One fan holds a window cleaning robot to the glass; this is its bladed wheel. Heights are from the glass, radii from the fan's axis, in mm.
- Duty: 2.4 kPa at 5 l/s and about 22,000 rpm, clockwise seen from above; torque 0.015 N m.
- Drive: a knurled brass insert Ø6, z 43 to 52.5, sits on the motor's shaft, which comes from above.
- A separate shroud closes the blades from below. Its inner face is a cone, z 42.5 at radius 16.5, rising 4 in 17.5 outward. Air enters through its eye, Ø28.
- Room: a fixed wall at radius 37.6; a fixed plate above at z 55.5, with three screw heads that hang 2.1 below it.
- Damp air with lint and traces of cleaning fluid.
- 60,000 a year.

Pressure sets the diameter. At 34 mm radius and 22,000 rpm the tip runs at 78 m/s, and ρu² is 7.4 kPa. The wheel need turn only a third of that into 2.4 kPa, and 3.6 mm stays free to the wall.

A free rim at that speed carries 1530 × 78² = 9 MPa, so a moulding will do. Glass-filled PBT is stiff and takes up little water. It is injection moulded round the brass insert, with the blades in the core.

Eleven blades start at radius 16.9 (their centre lines at 17.5) and lean back through 52°, against the rotation. They are 1.3 mm thick at the disc and taper by 0.7° a side to leave the mould, with 0.7 mm roundings at their feet. Their free edges stand 0.4 mm past the shroud's inner face, to be sunk into it and welded. The disc is 1.5 mm thick and clears the screw heads above by 0.9 mm.

The part in CadQuery (millimetres):

```python
"""Impeller."""

import math
import cadquery as cq

ROOT = 0.7
IMPELLER_R, IMPELLER_Z, IMPELLER_T, IMPELLER_HUB_D, IMPELLER_HUB_Z = 34, 51, 1.5, 11, 43
INSERT_D = 6
BLADES, BLADE_T, BLADE_IN_R, BLADE_WRAP, BLADE_SUNK = 11, 1.3, 17.5, 52, 0.4
SHROUD = [(IMPELLER_R, 46.5), (16.5, 42.5)]  # its inner face, down to the eye


def lean(height, angle):
    return abs(height) * math.tan(math.radians(angle))


def polar(r, angle):
    return r * math.cos(math.radians(angle)), r * math.sin(math.radians(angle))


def turned(corners):
    """The solid that a profile of (radius, height) gives about z."""
    return cq.Workplane("XZ").polyline(corners).close().revolve(360, (0, 0), (0, 1))


def blade(thickness):
    """One backward-curved blade, thinning toward the shroud."""
    spine = [polar(BLADE_IN_R, 0), polar((BLADE_IN_R + IMPELLER_R) / 2 - 1, 0.55 * BLADE_WRAP), polar(IMPELLER_R - 1.6, BLADE_WRAP)]
    tip_z = SHROUD[1][1] - 1
    sections = [
        cq.Workplane("XY", origin=(0, 0, z)).moveTo(*spine[0]).threePointArc(*spine[1:]).offset2D(thickness / 2 - inset).val()
        for z, inset in ((IMPELLER_Z, 0), (tip_z, lean(tip_z - IMPELLER_Z, 0.7)))
    ]
    return cq.Workplane(obj=cq.Solid.makeLoft(sections, True))


def under_shroud(t):
    """All that lies more than t under the shroud's cone."""
    (r0, z0), (r1, z1) = SHROUD
    return turned([(0, 30), (2 * r0 - r1, 30), (2 * r0 - r1, 2 * z0 - z1 - t), (0, z1 - t - r1 * (z0 - z1) / (r0 - r1))])


r = IMPELLER_HUB_D / 2
hub = turned([(0, IMPELLER_HUB_Z), (r - 0.2, IMPELLER_HUB_Z), (r, IMPELLER_Z), (0, IMPELLER_Z)])
hub = hub.faces("<Z").edges().fillet(0.8)

impeller = cq.Workplane("XY", origin=(0, 0, IMPELLER_Z)).circle(IMPELLER_R).extrude(IMPELLER_T).union(hub)

one_blade = blade(BLADE_T).cut(under_shroud(BLADE_SUNK))
for i in range(BLADES):
    impeller = impeller.union(one_blade.rotate((0, 0, 0), (0, 0, 1), i * 360 / BLADES))

# the roots of the hub and the blades, without the rim of the disc
inside = IMPELLER_R - 0.2
impeller = impeller.edges(
    cq.selectors.BoxSelector((-inside, -inside, IMPELLER_Z - 0.1), (inside, inside, IMPELLER_Z + 0.1), boundingbox=True)
).fillet(ROOT)

result = impeller.faces(">Z").workplane(origin=(0, 0, 0)).hole(INSERT_D)
```
